- Connects two battery cells whose posts lie diagonally, past the cells' vent caps.
- Datum: midway between the posts, z = 0 on their top faces.
- Posts: at (13.25, -24) and (-13.25, 24), each with an M6 screw and a 14 mm washer.
- Vent caps: 20 mm in diameter, centred at (±13.25, 0), from z = -4 to 18.
- An insulating mat lies above, at z = 26.3.
- Current: 500 A for 20 s at an engine start; the link may warm by 40 K at most.
- Vibration, caustic mist.
- Two per battery, so 4,000 a year.

A flat strip can't run straight from post to post: its centre line passes the caps' centres at 11.6 mm, only 1.6 mm clear of each cap. Between the caps there is a 6.5 mm gap, so I stand the conductor on edge there. A 2.5 mm web leaves 2 mm to each cap.

The web is 19 mm high, which gives 47.5 mm² of copper. It stands from z = 5.5 to 24.5, under the mat. At each end a foot 19 mm wide is bent out to its post, one to each side, with a 2 mm inside radius. The washer then lies wholly on the flat.

The least section is beside the 6.6 mm hole: 31 mm². Even with the full 500 A there, the copper warms by about 26 K in 20 s.

Four thousand a year suit laser cutting and the press brake. The link is tumbled and nickel-plated against the mist.

The part in CadQuery (millimetres):

```python
"""Edge link."""

import cadquery as cq

CELL_T = 26.5
POST_PITCH = 48
LINK_W = 19
LINK_T = 2.5
LINK_HOLE = 6.6
LINK_BEND = 2
WEB_Z = 5.5

x, y = CELL_T / 2, POST_PITCH / 2

web = (
    cq.Workplane("YZ")
    .center(0, WEB_Z + LINK_W / 2)
    .rect(POST_PITCH + LINK_W, LINK_W)
    .extrude(LINK_T / 2, both=True)
    .edges("|X and >Z")
    .fillet(LINK_W / 2)
)

bend_x, bend_z = LINK_T / 2 + LINK_BEND, LINK_T + LINK_BEND
foot = (
    cq.Workplane("XZ", origin=(0, -y, 0))
    .moveTo(x, 0)
    .lineTo(bend_x, 0)
    .tangentArcPoint((-LINK_T / 2, bend_z), relative=False)
    .lineTo(-LINK_T / 2, WEB_Z)
    .lineTo(LINK_T / 2, WEB_Z)
    .lineTo(LINK_T / 2, bend_z)
    .tangentArcPoint((bend_x, LINK_T), relative=False)
    .lineTo(x, LINK_T)
    .close()
    .extrude(LINK_W / 2, both=True)
)
eye = cq.Workplane("XY", origin=(x, -y, 0))
foot = foot.union(eye.circle(LINK_W / 2).extrude(LINK_T))
foot = foot.cut(eye.circle(LINK_HOLE / 2).extrude(LINK_T))

result = web.union(foot).union(foot.rotate((0, 0, 0), (0, 0, 1), 180))
```
